- Two lift-arm pivots on a sprayer boom's mount need support at their inboard ends; this piece gives it.
- Positions are in mm from the upper pivot's centre, x forwards and z up.
- M20 pivot bolts pass at (0, 0) and (0, −558). The lift arms work on the outboard side.
- Above is a 75 mm square cross beam. Its underside is at z = 110, from x = −49.5 to 25.5, and the piece must stay below it.
- A second 75 mm square tube ends on the inboard face, centred at (−12, −445.5).
- Each pivot brings about 10 kN fore and aft, and the lower one 3 kN down.
- An 8 mm outer cheek on the same beam, 75 mm further out, holds the bolts' other ends. The boom's frame hangs from a pin on the beam at z = 213 and leans back on a bar through the outer cheek at z = −535.
- Yearly need: 300, for outdoor use in mud and chemicals.

The cheek hangs from the beam and links both pivots, so a long flat plate does the work. It is laser cut from 8 mm S355, then welded and painted.

It is 718 mm tall. Its straight top edge butts against the beam's underside. The 106 mm width covers the whole end of the lower 75 mm tube, with 2.5 mm to spare behind it and 28.5 mm in front. The 20.5 mm pivot holes bear 10,000 N / (20 × 8 mm²) = 63 MPa. In bending the plate relies on the outer cheek. The pivots' couple, 10,000 N × 558 mm, balances the frame's 7,460 N at its pin and bar, 748 mm apart. At the upper pivot this leaves 10,000 × 558 − 7,460 × 535 = 1.59 million N·mm for the two cheeks, which the arm's long boss keeps in step. Even if this cheek took it all, its 14,900 mm³ would see 107 MPa, against a yield of 355 MPa. Below the lower hole about 40 mm of plate remains. The front corners are rounded to 30 mm. There are also three 11 mm holes.

The part in CadQuery (millimetres):

```python
"""Inner cheek. The upper pivot's centre is at x = 12, z = -327 here; x points forwards and z up."""

import cadquery as cq

POST = (75, 75, 4)
PLATE = 8
PLAY = 0.5
BOSS = 56
ROLL_Z = -114
MOUNT_TOP = ROLL_Z - BOSS / 2
MOUNT_END = -935
LIFT_X = 12
UPPER_Z = -327
LOWER_Z = -885


def make_inner_cheek():
    top = MOUNT_TOP - POST[1]
    return (
        cq.Workplane("XZ")
        .moveTo(-40, MOUNT_END)
        .rect(106, top - MOUNT_END, centered=False)
        .extrude(PLATE / 2, both=True)
        .edges("|Y and >X")
        .fillet(30)
        .edges("|Y and <X and <Z")
        .fillet(15)
        .faces("<Y")
        .workplane(origin=(0, 0, 0))
        .pushPoints([(LIFT_X, z) for z in (UPPER_Z, LOWER_Z)])
        .hole(20 + PLAY)
        .faces("<Y")
        .workplane(origin=(0, 0, 0))
        .pushPoints([(LIFT_X, -430), (LIFT_X, -555), (-15, -715)])
        .hole(11)
    )


result = make_inner_cheek()
```
